- Closes the underside of a 40 x 20 mm servo body and keeps dust off its electronics.
- Datum: the servo's lowest face, z = 0, at its centre. The body's seam is at z = 2.
- The body has an oval opening of radius 8.6 about x = ±10, and a gland for a 0.6 mm seal cord, up to z = 2.48.
- Four M2 screws on 35.4 x 15.4, heads 3.5 across and 1.3 high. Nothing may stand below z = 0.
- The motor, centred at x = 9.4, has a can 17 across that ends at z = 3.3, and below it a cap 14.6 across that reaches down to z = 1.8. Loose wires hang to about z = 1.4. An insulating film, 0.2 thick, lies between them and the cover.
- At the -x end it presses a rubber grommet 0.4 mm into its notch.
- Handled at a workbench and knocked about in a chassis; 1,500 a year.

The motor hangs below the seam, so a flat 2 mm plate would hit it. The cover is therefore a tray: 2 mm thick at the rim, where the screws pull, and 0.8 in the middle. With the film in place that leaves 0.8 mm under the motor.

It is milled from 6061-T6 flat bar in two set-ups and anodised black. An oval lip rises 1.1 mm with 0.01 play a side. It locates the cover and backs up the seal cord; its wall is 0.8.

The heads sit in bores 1.5 deep, with 0.5 of metal left beneath them. Bores of 1.3, just the height of a head, would leave nothing for tolerance: a head 0.1 too high would stand 0.1 below z = 0, where nothing may. At 1.5 a nominal head lies 0.2 inside, and that one still 0.1. Those 3.8 bores come within 0.4 mm of the outer walls, and the R0.5 rounding of the lower edge just meets their mouths. There is also a shallow round dimple in the underside at the motor end, 0.25 deep, which leaves 0.55 of floor.

The model, in FreeCAD:

```python
"""Bottom cover."""

import FreeCAD as App
import Part
from FreeCAD import Vector

LENGTH, WIDTH, CORNER_R = 40, 20, 1.5
LOW_SEAM = 2
EDGE_R, SEAM_BREAK, LEAD_IN = 0.5, 0.15, 0.2
DIMPLE_X, DIMPLE_BALL_D, DIMPLE_DEPTH = 10, 8, 0.25  # in the bottom
SCREW_X = 35.4
SCREW_Y = 15.4
SCREW_CLEAR = 2.2
SCREW_HEAD_H = 1.3
SCREW_BORE_D = 3.8
SCREW_BORE_DEPTH = SCREW_HEAD_H + 0.2  # keeps a high head above z = 0
OUTPUT_X = -10
ROOM_R = 8.6
LIP_PLAY = 0.01
LIP_WALL = 0.8
COVER_LIP_HEIGHT = 1.1
LIP_R = ROOM_R - LIP_PLAY
COVER_FLOOR = 0.8


def rim(part, z):
    """The edges of a part that lie at height z."""
    return [e for e in part.Edges if all(abs(v.Z - z) < 1e-4 for v in e.Vertexes)]


def room(radius, z):
    """The oval that rooms, lips and seals follow; one end is centred on the output."""
    x = -OUTPUT_X
    edges = [
        Part.LineSegment(Vector(-x, -radius, z), Vector(x, -radius, z)).toShape(),
        Part.Arc(Vector(x, -radius, z), Vector(x + radius, 0, z), Vector(x, radius, z)).toShape(),
        Part.LineSegment(Vector(x, radius, z), Vector(-x, radius, z)).toShape(),
        Part.Arc(Vector(-x, radius, z), Vector(-x - radius, 0, z), Vector(-x, -radius, z)).toShape(),
    ]
    return Part.Face(Part.Wire(edges))


def screw_places():
    return [Vector(x, y, 0) for x in (-SCREW_X / 2, SCREW_X / 2) for y in (-SCREW_Y / 2, SCREW_Y / 2)]


p = Part.makeBox(LENGTH, WIDTH, LOW_SEAM, Vector(-LENGTH / 2, -WIDTH / 2, 0))
p = p.makeFillet(CORNER_R, [e for e in p.Edges if abs(e.CenterOfMass.z - LOW_SEAM / 2) < 1e-4])
p = p.makeFillet(EDGE_R, rim(p, 0))
p = p.makeChamfer(SEAM_BREAK, rim(p, LOW_SEAM))

# Pilot lip and tray
lip = room(LIP_R, LOW_SEAM).extrude(Vector(0, 0, COVER_LIP_HEIGHT))
lip = lip.makeChamfer(LEAD_IN, rim(lip, LOW_SEAM + COVER_LIP_HEIGHT))
p = p.fuse(lip).removeSplitter()
p = p.cut(room(LIP_R - LIP_WALL, COVER_FLOOR).extrude(Vector(0, 0, LOW_SEAM + COVER_LIP_HEIGHT)))

for place in screw_places():
    p = p.cut(Part.makeCylinder(SCREW_BORE_D / 2, SCREW_BORE_DEPTH, place))
    p = p.cut(Part.makeCylinder(SCREW_CLEAR / 2, LOW_SEAM + COVER_LIP_HEIGHT, place))

p = p.cut(Part.makeSphere(DIMPLE_BALL_D / 2, Vector(DIMPLE_X, 0, DIMPLE_DEPTH - DIMPLE_BALL_D / 2)))

result = p.removeSplitter()
Part.show(result)
```
